This gear turns the steered drive wheel of a driverless forklift.

- It meshes with an outside-toothed ring gear of module 3, 90 teeth, 20° pressure angle and 30 mm face, at a centre distance of 162 mm.
- The reduction between them must be 5:1.
- It sits on a 25 mm motor shaft with a DIN 6885 key, 8 x 7 x 28 mm. From the shaft's shoulder to its circlip there are 32 mm.
- The wheel needs 450 N m to steer and up to 900 N m at peak, so this gear passes 90 and 180 N m.
- It reverses constantly, at low speed, greased and behind a guard. The ring gear's flanks are hardened.
- Steering has to feel free of binding at every angle.
- 60 a year.

The 5:1 ratio fixes 18 teeth, and 3 x (90 + 18) / 2 gives the 162 mm centre distance. The width fills the 32 mm on the shaft, so the teeth overlap the ring gear's 30 mm face by 1 mm at each side.

At peak, 180 N m on a 27 mm pitch radius is 6.7 kN at the teeth. Over 30 mm of face that bends them at about 240 MPa (Lewis form factor 0.31). With constant reversal and a hardened partner, this calls for 42CrMo4, hardened.

The keyway lies under a tooth, where the rim is thickest; about 7 mm remains from its corners to the tooth roots. The teeth are thinned a little for backlash, so that the mesh does not bind.

The blank is turned, the teeth are hobbed and the keyway is broached while the steel is soft. After hardening, the bore is ground to fit the shaft.

CAD program (CadQuery, mm):

```python
"""Steering pinion."""

import math
import cadquery as cq

RING_H = 30
STEER_M = 3
STEER_TEETH = 18
STEER_BORE = 25


def involute(module, teeth, backlash):
    """A spur gear's outline with a tooth on +x, as a closed wire ready to extrude."""
    pitch = module * teeth / 2
    base, tip, root = pitch * math.cos(math.radians(20)), pitch + module, pitch - 1.25 * module
    roll = lambda r: math.tan(math.acos(base / r)) - math.acos(base / r)
    half = lambda r: (math.pi * module - 2 * backlash) / (4 * pitch) + roll(pitch) - roll(max(r, base))
    spot = lambda r, a: (r * math.cos(a), r * math.sin(a))
    low = max(base, root + 0.3 * module)
    radii = [low + (tip - low) * k / 5 for k in range(6)]
    foot = half(low) + (0.2 * module + 0.25 * (low - root)) / root

    def flank(a, s):
        return [spot(r, a + s * half(r)) for r in radii]

    def fillet(a, s):  # the hob's fillet
        return [
            spot(root, a + s * foot),
            *[
                spot(root + up * (low - root), a + s * (half(low) + out * module / root))
                for up, out in ((0.14, 0.17), (0.45, 0.05))
            ],
            spot(low, a + s * half(low)),
        ]

    gear = cq.Workplane("XY").moveTo(*spot(root, -foot))
    for a in (2 * math.pi * k / teeth for k in range(teeth)):
        gear = (
            gear.spline(fillet(a, -1)[1:], includeCurrent=True)
            .spline(flank(a, -1)[1:], includeCurrent=True)
            .threePointArc(spot(tip, a), spot(tip, a + half(tip)))
            .spline(flank(a, 1)[-2::-1], includeCurrent=True)
            .spline(fillet(a, 1)[-2::-1], includeCurrent=True)
            .threePointArc(
                spot(root, a + math.pi / teeth),
                spot(root, a + 2 * math.pi / teeth - foot),
            )
        )
    return gear.close()


bore = cq.Workplane("XY").circle(STEER_BORE / 2).extrude(RING_H + 2)
keyway = cq.Workplane("XY").box(
    STEER_BORE / 2 + 3.3, 8, RING_H + 2, centered=(False, True, False)
)  # DIN 6885 keyway

pinion = involute(STEER_M, STEER_TEETH, 0.2).extrude(RING_H + 2).cut(bore).cut(keyway)

result = pinion
```
